Design a hatch for the roof of a toy fire engine. It carries a twin water cannon and either stands upright or folds back to cover an opening 24 mm wide, from 6.5 to 41.5 mm behind its hinge. When upright, a robot's leg fills that opening.

All sizes are from the hinge axis. The body has two stiff rails with inner faces at ±17.4 mm. Each has a 3.2 mm eye that opens upwards and takes a pin 2.6 mm long.

The cannon turns about an axis 39 mm above the hinge and 10.2 mm ahead of it. Its end is 16.8 mm wide with a turning radius of 7.5 mm. It has a 3.2 mm eye in each side, and round each eye a ring that stands 0.32 mm proud.

Hatch and cannon together ask about 4 N·mm at the hinge when they lean, and must stay there. Both snap in by hand. Yearly need: 100,000.

The rails don't give, so the hatch must. Slits 1 mm wide free a leg at each lower corner, and each leg carries a 3.26 mm pin. The legs bend inwards to snap in. A ring round each pin fills the 0.2 mm gap and keeps the leg sprung by 0.12 mm. I estimate that this holds 5 N·mm for the 4 needed. The margin is thin, but the tight pins add to it.

The panel is a tray 4.4 mm thick with a 1.5 mm floor, 34.4 mm wide. It reaches 54.7 mm from the hinge before its finger tab, so it covers the opening. Two cheeks, 17.2 mm apart, hold the cannon on inward pins. Its end clears the plane of the tray's rim by 0.5 mm and the floor behind it by 3.4 mm.

It is injection moulded in ABS and parted through the hinge pins. The cannon's pins would be undercut from the front, so the mould reaches them through two windows in the panel, and no slide is needed.

CAD program (build123d, mm):

```python
"""Box hatch."""

import cmath
import math
from build123d import *

SIDES = (1, -1)  # left (+x), right
WALL = 1.5
DRAFT = 1.0
PIVOT_D = 3.2
PIVOT_L = 2.6
PIVOT_GAP = 0.2
PIVOT_TIGHT = 0.06
SQUEEZE = 0.12  # how far each leg is sprung in by the rail beside it
LEAF_L = 12.0
HATCH_R = 2.2
BOX_HATCH_HALF = 17.2
HATCH_LEG = 2.8
TWIN_PIVOT = (-10.2, 39.0)
TWIN_HALF = 8.4


class Round(tuple):
    """(u, v, radius) of a circle that an outline wraps; a negative radius is a bay."""


def about(u, v, radius):
    return Round((u, v, radius))


def spot(axis, u, v, w):
    return Vector(*{"x": (w, u, v), "y": (u, w, v), "z": (u, v, w)}[axis])


def flip(outline, side):
    """The outline on the left (1) or mirrored to the right (-1)."""
    return [type(p)((side * p[0], *p[1:])) for p in outline]


def rect(u0, u1, v0, v1, radius=0):
    return [(u0, v0, radius), (u1, v0, radius), (u1, v1, radius), (u0, v1, radius)]


def slot(a, b, width):
    return [about(*a, width / 2), about(*b, width / 2)]


def sketch(axis, outline, level, inset=0.0):
    """The face inside corners (u, v), rounded corners (u, v, radius) and circles, drawn in by inset."""
    ring = list(outline)
    if sum(a[0] * b[1] - a[1] * b[0] for a, b in zip(ring, ring[1:] + ring[:1])) < 0:
        ring.reverse()
    at = [complex(*p[:2]) for p in ring]
    wrap = [p[2] if isinstance(p, Round) else 0 for p in ring]
    out = []
    for k in range(len(ring)):
        run, drop = at[k] - at[k - 1], wrap[k - 1] - wrap[k]
        out.append(run / abs(run) * cmath.exp(-1j * math.acos(drop / abs(run))))
    arcs = []
    for p, centre, before, after in zip(ring, at, out, out[1:] + out[:1]):
        turn = cmath.phase(after / before)
        if isinstance(p, Round):
            radius, turn = p[2] - inset, turn % math.tau if p[2] > 0 else -(-turn % math.tau)
        else:
            radius = p[2] if len(p) > 2 else 0
            radius = radius and (max(radius - inset, 0.2) if turn > 0 else min(-radius - inset, -0.2))
            centre -= (before + after) / (1 + math.cos(turn)) * (radius + inset)
        arcs.append([spot(axis, (q := centre + radius * before * cmath.exp(0.5j * k * turn)).real, q.imag, level) for k in range(3)])
    edges = []
    for arc, following in zip(arcs, arcs[1:] + arcs[:1]):
        if (arc[0] - arc[1]).length > 1e-6:
            edges.append(Edge.make_three_point_arc(*arc))
        if (arc[2] - following[0]).length > 1e-6:
            edges.append(Edge.make_line(arc[2], following[0]))
    return Face(Wire(edges))


def block(axis, outline, start, end, draft=DRAFT, inset=0.0, edge=0.0, bevel=0.0):
    """The outline at start, drawn to end with draft; its far edge is rounded or bevelled."""
    taper = abs(end - start) * math.tan(math.radians(draft))
    if taper:
        solid = loft([sketch(axis, outline, start, inset), sketch(axis, outline, end, inset + taper)], ruled=True, mode=Mode.PRIVATE).solid()
    else:
        solid = extrude(sketch(axis, outline, start, inset), abs(end - start), dir=spot(axis, 0, 0, end - start), mode=Mode.PRIVATE).solid()
    return eased(solid, axis, end, edge, bevel)


def eased(solid, axis, level, edge=0.0, bevel=0.0):
    rim = [e for e in solid.edges() if abs(e.center().dot(spot(axis, 0, 0, 1)) - level) < 1e-4]
    return solid.fillet(edge, rim) if edge else solid.chamfer(bevel, None, rim) if bevel else solid


def across(axis, outline, half, **options):
    """The outline drawn straight through, half to each side."""
    return block(axis, outline, -half, half, draft=0, **options)


def cut(*solids):
    add(list(solids), mode=Mode.SUBTRACT)


def pad(*sizes, **options):
    add(block(*sizes, **options))


def pocket(*sizes, **options):
    add(block(*sizes, **options), mode=Mode.SUBTRACT)


def trim(*sizes, **options):
    add(block(*sizes, **options), mode=Mode.INTERSECT)


def spun(axis, centre, profile):
    """A profile of (radius, level) turned about the axis through centre."""
    section = sketch("y", profile, 0)
    solid = revolve(section, Axis.Z, mode=Mode.PRIVATE).solid()
    return solid.moved(Plane(spot(axis, *centre, 0), x_dir=spot(axis, 1, 0, 0), z_dir=spot(axis, 0, 0, 1)).location)


def rod(axis, centre, diameter, start, end, draft=0.0, lead=0.0, edge=0.0):
    """A round from start to end, with draft, and a lead-in or a rounded edge at its end."""
    radius = diameter / 2
    tip = radius - abs(end - start) * math.tan(math.radians(draft))
    nose = [(tip, end - math.copysign(lead, end - start)), (tip - lead, end)] if lead else [(tip, end, edge)]
    return spun(axis, centre, [(0, start), (radius, start), *nose, (0, end)])


def boss(*sizes, **options):
    add(rod(*sizes, **options))


def trunnion(axis, centre, face, way, diameter=PIVOT_D, fit=PIVOT_TIGHT):
    """A stub on a cheek's face, which snaps into an eye."""
    boss(axis, centre, diameter + fit, face - way * 0.8, face + way * PIVOT_L, lead=0.2)


def rubbing_ring(axis, centre, face, way, diameter):
    """A land round a hinge pin that bears on the rail and springs the leg in, which takes up tolerance and wear."""
    boss(axis, centre, diameter, face - way * 0.8, face + way * (PIVOT_GAP + SQUEEZE))


def hatch_slit(half, side):
    x = side * (half - HATCH_LEG - 0.5)
    return slot((x, -5), (x, LEAF_L - 0.5), 1)


def hatch(outline, half):
    """A hatch standing upright on its hinge: a rimmed tray that opens toward -y."""
    for side in SIDES:
        pad("y", outline, 0, side * HATCH_R, draft=2)
        trunnion("x", (0, 0), side * half, side)
        rubbing_ring("x", (0, 0), side * half, side, 2 * HATCH_R - 0.2)
    trim("x", [about(0, 0, HATCH_R + 0.1), (4, 70), (-4, 70)], -30, 30, draft=0)
    cut(block("y", outline, -HATCH_R, HATCH_R - WALL, draft=2, inset=WALL) - across("y", rect(-30, 30, -9, 2), 9))
    pocket("y", rect(-half + HATCH_LEG + 2, half - HATCH_LEG - 2, 7, 8.4), HATCH_R, HATCH_R - 0.4, draft=0)
    pad("y", rect(-half + HATCH_LEG + 0.5, half - HATCH_LEG - 0.5, 6.9, 8.5), HATCH_R - 1, -HATCH_R + 1, draft=2)
    for side in SIDES:  # the rails are stiff, so each trunnion stands on a sprung leg
        pad("y", flip(rect(half - HATCH_LEG - 0.2, half - 1, 1.5, LEAF_L + 2), side), HATCH_R - 1, -HATCH_R, draft=1)
        for way in SIDES:
            pocket("y", hatch_slit(half, side), HATCH_R - WALL, way * 3, draft=-1)


top, (y, z) = 37.5, TWIN_PIVOT
with BuildPart() as part:
    hatch([(-BOX_HATCH_HALF, -HATCH_R), (BOX_HATCH_HALF, -HATCH_R), about(0, top, BOX_HATCH_HALF)], BOX_HATCH_HALF)
    add(across("y", [about(0, top + BOX_HATCH_HALF - 0.4, 2.4), (-3.4, top + BOX_HATCH_HALF - 1.4), (3.4, top + BOX_HATCH_HALF - 1.4)], 1.2))
    pocket("y", rect(-4, 4, 48.6, 50.6, 0.4), HATCH_R, -1, draft=0)
    for side in SIDES:
        cheek = TWIN_HALF + PIVOT_GAP
        add(across("x", [about(y, z, 4.6), (HATCH_R - 1, z - 6), (HATCH_R - 1, z + 6)], 20)
            & block("y", flip(rect(cheek - 0.15, cheek + 3.6, 20, 60), side), HATCH_R - 1, -20, draft=0.7))
        pocket("y", flip(rect(cheek - PIVOT_L - 0.2, cheek - 0.1, z - 2, z + 2), side), HATCH_R, -1, draft=0)
        trunnion("x", TWIN_PIVOT, side * cheek, -side)
        for low in (16, 27):
            pad("y", flip(rect(BOX_HATCH_HALF - 3.6, BOX_HATCH_HALF - 1, low, low + 3), side), HATCH_R - 1, -HATCH_R + 0.4, draft=2)

result = part.part
```
